- Guides the disc of a pop safety valve and, by its height, sets how far pressure falls before the valve shuts.
- Datum: the seat plane.
- Disc: 29.8 mm diameter, from 1.2 mm below the datum to 35 mm above; it rises 5 mm. Diametral play wanted: 0.1 to 0.25 mm.
- At full lift the ring should catch the jet that leaves the disc's lower edge and turn it down.
- Body: M38×1.5 female thread, 26 to 37 mm above the datum; a shoulder at 40 mm. The ring goes in from below through an M52×1.5 thread.
- Adjustment: 1 mm up and about as much down, in steps under 0.1 mm.
- Locking pin: radial, 8 mm above the datum, 3 mm tip reaching in to 19.5 mm from the axis. It must not go home if the ring is set too low.
- 8,000 a year, in steam at about 180 °C.

I make guide and adjusting ring one piece, 36.5 mm long, turned from hollow C360 brass bar. The bore is 30 mm, which gives the disc 0.2 mm of play.

The skirt ends 2.5 mm above the seat. At full lift the disc's edge is at 3.8 mm, so the skirt reaches 1.3 mm below it and deflects the jet. A 1.5 mm flare opens the bore there.

The top stands 1 mm under the body's shoulder, which is the upward adjustment. Twenty notches on a 1.5 mm pitch give 0.075 mm a step.

The notches are 4 mm wide and 3 mm deep in a 43 mm rim, open below and blind above. They end 1.2 mm over the pin's tip. If the ring is set lower than that, the tip lands on solid rim and the pin's head stands off, which the fitter can see.

CAD program (CadQuery, mm):

```python
"""Upper ring. It guides the disc and sets the blowdown. Its notches are blind: if it is set too low, the pin lands on the rim and can't be screwed home.

Drawn upright from the skirt's lower end, which is 2.5 mm above the seat plane. STOP_Z, PINS_Z and GUIDE_Z are heights over the valve's inlet face, where the seat is at 64; the second of PINS_Z is this ring's pin."""

import cadquery as cq

GUIDE_THREAD = (38, 1.5)
STOP_Z = 104
PINS_Z = (56, 72)
RING_D, RING_T, NOTCHES, NOTCH_W, NOTCH_DEPTH = 43, 5, 20, 4, 3
GUIDE_Z, GUIDE_D, GUIDE_BORE, GUIDE_FLARE, GUIDE_RIM_H, GUIDE_THREAD_L = 66.5, 35.5, 30, 1.5, 11, 12
GUIDE_TRAVEL = 1
PIN_TIP_D = 3
GUIDE_H = STOP_Z - GUIDE_TRAVEL - GUIDE_Z
GUIDE_RING = PINS_Z[1] - RING_T / 2 - GUIDE_Z
GUIDE_NOTCH = (RING_T + PIN_TIP_D) / 2 + GUIDE_TRAVEL + 0.2
GUIDE_SKIRT = [(GUIDE_D / 2 - 0.5, 0), (GUIDE_D / 2, 0.5), (GUIDE_D / 2, GUIDE_RING), (RING_D / 2, GUIDE_RING), (RING_D / 2, GUIDE_RING + GUIDE_RIM_H)]
GUIDE_SHANK = [(GUIDE_THREAD[0] / 2 - 1, GUIDE_H), (GUIDE_THREAD[0] / 2, GUIDE_H - 1), (GUIDE_THREAD[0] / 2, GUIDE_H - GUIDE_THREAD_L),
               (GUIDE_D / 2, GUIDE_H - GUIDE_THREAD_L - 3), (GUIDE_D / 2, GUIDE_RING + GUIDE_RIM_H)]
GUIDE_INSIDE = [(GUIDE_BORE / 2 + GUIDE_FLARE, 0), (GUIDE_BORE / 2, GUIDE_FLARE), (GUIDE_BORE / 2, GUIDE_H)]

notches = (
    cq.Workplane("XY", origin=(0, 0, GUIDE_RING))
    .polarArray(RING_D / 2, 0, 360, NOTCHES)
    .slot2D(2 * NOTCH_DEPTH, NOTCH_W)
    .extrude(GUIDE_NOTCH)
)

ring = (
    cq.Workplane("XZ")
    .polyline(GUIDE_SKIRT + GUIDE_SHANK[::-1] + GUIDE_INSIDE[::-1])
    .close()
    .revolve(360, (0, 0, 0), (0, 1, 0))
    .cut(notches)
)

result = ring
```
